- Carries one fixed contact of a relay and leads up to 10 A from it to a wire.
- Heights are from the deck of the plastic block that it stands on.
- Block: a slot 2.2 mm wide and 1.0 mm across, narrowed to 0.77 mm by two ribs that may crush. It is open at the bottom, 3.2 mm down.
- Contact: a bought rivet with a 4 mm head and a 2 mm shank, centred 3.1 mm above the deck.
- Wire: 1 mm copper, upright, welded to the flat of the part below the block, on a length of about 2 mm. The floor is 11.2 mm below the deck.
- Room above the deck: 6.5 mm.
- The contact's position is adjusted after assembly, by bending this part.
- The same part serves normally open and normally closed contacts: 2,000,000 a year.

Adjustment by bending and 10 A both suit copper, so this is a flat stamping in copper ETP, 0.91 mm thick. It has no formed bends, so one compound die makes it complete, and it can face either way.

The stem is 2.2 mm wide to fill the slot. It is the narrowest section: 2.2 × 0.91 = 2.0 mm², or 5 A/mm². Its thickness flattens the slot's ribs by 0.14 mm, and a barb on each edge bites 0.2 mm into the plastic against pulling out. The stem is 6.6 mm long, so 3.4 mm hangs below the block for the weld.

Above the deck it widens to 5 mm. The shoulders set the height, and the 2.1 mm rivet hole still leaves 2.6 mm² of copper beside it. The top ends 5.8 mm above the deck, within the 6.5 mm allowed, with clipped corners.

CAD program (CadQuery, mm):

```python
"""Bracket, lying flat: x runs up the part from the floor, so the deck is at x = DECK_X."""

import cadquery as cq

TOOTH = 0.2
DECK_X = 11.2
CONTACT_X = 14.3
SHANK_D = 2
SHANK_HOLE = SHANK_D + 0.1
BRACKET_T, BRACKET_W, BRACKET_X1, BRACKET_CLIP = 0.91, 5, 17, 1.2
STEM_W, STEM_X = 2.2, 4.6


def barb(x, y, out=1, lead=-1, tooth=TOOTH):
    """A sawtooth on the edge at y, with its ramp toward the tip of the tongue, which points along lead."""
    return [(x + lead * 3 * tooth, y, 0), (x, y + out * tooth, 0), (x, y, 0)]


BRACKET = [(STEM_X, STEM_W / 2, 0.6), *barb(DECK_X - 1.5, STEM_W / 2), (DECK_X, STEM_W / 2, 0),
           (DECK_X, BRACKET_W / 2, 0.3), (BRACKET_X1 - BRACKET_CLIP, BRACKET_W / 2, 0.5),
           (BRACKET_X1, BRACKET_W / 2 - BRACKET_CLIP, 0.5)]


def whole(half):
    return [*half, *[(x, -y, r) for x, y, r in reversed(half)]]


def plate(half, thickness):
    """A symmetric plate with rounded corners."""
    body = cq.Workplane("XY").polyline([(x, y) for x, y, _ in whole(half)]).close().extrude(thickness)
    for x, y, r in whole(half):
        if r:
            corner = cq.selectors.NearestToPointSelector((x, y, thickness / 2))
            body = body.edges("|Z").edges(corner).fillet(r)
    return body


bracket = (
    plate(BRACKET, BRACKET_T)
    .faces(">Z")
    .workplane(origin=(CONTACT_X, 0, 0))
    .hole(SHANK_HOLE)
)

result = bracket
```
